The intermediate shaft of a welding tractor's travel gearbox runs in a 35 mm bore that opens at the front of an aluminium case. This part closes the bore, keeps the grease in and holds the shaft endwise. The 35 × 11 mm ball bearing lies with its outer ring 4 mm behind the case's face, flush with the shaft's end. A shim, nominally 0.5 mm, goes between ring and part, and 0.1 mm of end play should remain. Four M4 threads in the face lie on a 44 mm circle about the bore, at 45° to the vertical. The worm on the shaft pushes outward with up to 970 N. A grease nipple stands 34.5 mm below the bore's axis, and 15 mm is free in front of the face. 300 are needed a year.

The cap must press on the bearing's outer ring only, and seal. I turn it from 6061-T6 bar as a closed disc, 52 mm across and 4 mm thick. It passes under the four screws and still clears the nipple.

A 34.94 mm spigot centres it in the bore. The spigot is 3.4 mm long: with the 0.5 mm shim that makes 3.9 mm, and leaves the 0.1 mm of play in the 4 mm depth. The shim takes up the tolerances of case and shaft, so the cap needs no fitting.

The spigot's end is recessed 1.4 mm deep and 27 mm across. Only its rim meets the shim and the outer ring, and the turning shaft end keeps 2 mm of room. The thrust of 970 N puts about 240 N on each M4 screw, which is light. The four 4.5 mm holes are drilled in a jig.

The model, in build123d:

```python
"""Lay shaft cap."""

import math
from build123d import *

RUN = 0.06
LEAD_IN = 0.5
SHIM = 0.5  # behind a bearing cap; picked from 0.1 to 1 at assembly, for 0.1 of end play
FLANGE = 4
LAY_PCD = 44


def polar(r, angle):
    return r * math.cos(math.radians(angle)), r * math.sin(math.radians(angle))


def bolt_circle(pcd, count=4, start=45, about=(0, 0)):
    return [(about[0] + u, about[1] + v) for u, v in (polar(pcd / 2, start + 360 * k / count) for k in range(count))]


def outline(*corners):
    """A sketch through corners (u, v) or (u, v, radius)."""
    points = [c[:2] for c in corners]
    if sum(a[0] * b[1] - a[1] * b[0] for a, b in zip(points, points[1:] + points[:1])) < 0:
        points.reverse()
    with BuildSketch(mode=Mode.PRIVATE) as sketch:
        Polygon(*points, align=None)
        for u, v, radius in (c for c in corners if len(c) == 3):
            fillet(sketch.vertices().sort_by_distance((u, v, 0))[0], radius)
    return sketch.sketch


def turned(*corners, place=Location(), mode=Mode.ADD):
    """Revolves a section about z; its corners are (diameter, z) or (diameter, z, chamfer)."""
    points, section = [Vector(c[0] / 2, c[1]) for c in corners], []
    for k, (corner, p) in enumerate(zip(corners, points)):
        sides = (points[k - 1], points[(k + 1) % len(points)])
        section += [p + (q - p).normalized() * corner[2] for q in sides] if len(corner) == 3 else [p]
    revolve(place * (Plane.XZ * outline(*((p.X, p.Y) for p in section))), Axis.Z.located(place), mode=mode)


bore = 35
pcd = LAY_PCD

end = SHIM - 3.9
with BuildPart() as cap:
    turned((0, -2), (bore - 8, -2), (bore - 8, end), (bore - RUN, end, LEAD_IN), (bore - RUN, 0), (pcd + 8, 0), (pcd + 8, FLANGE, LEAD_IN), (0, FLANGE))
    with Locations(bolt_circle(pcd)):
        Hole(2.25)

result = cap.part
```
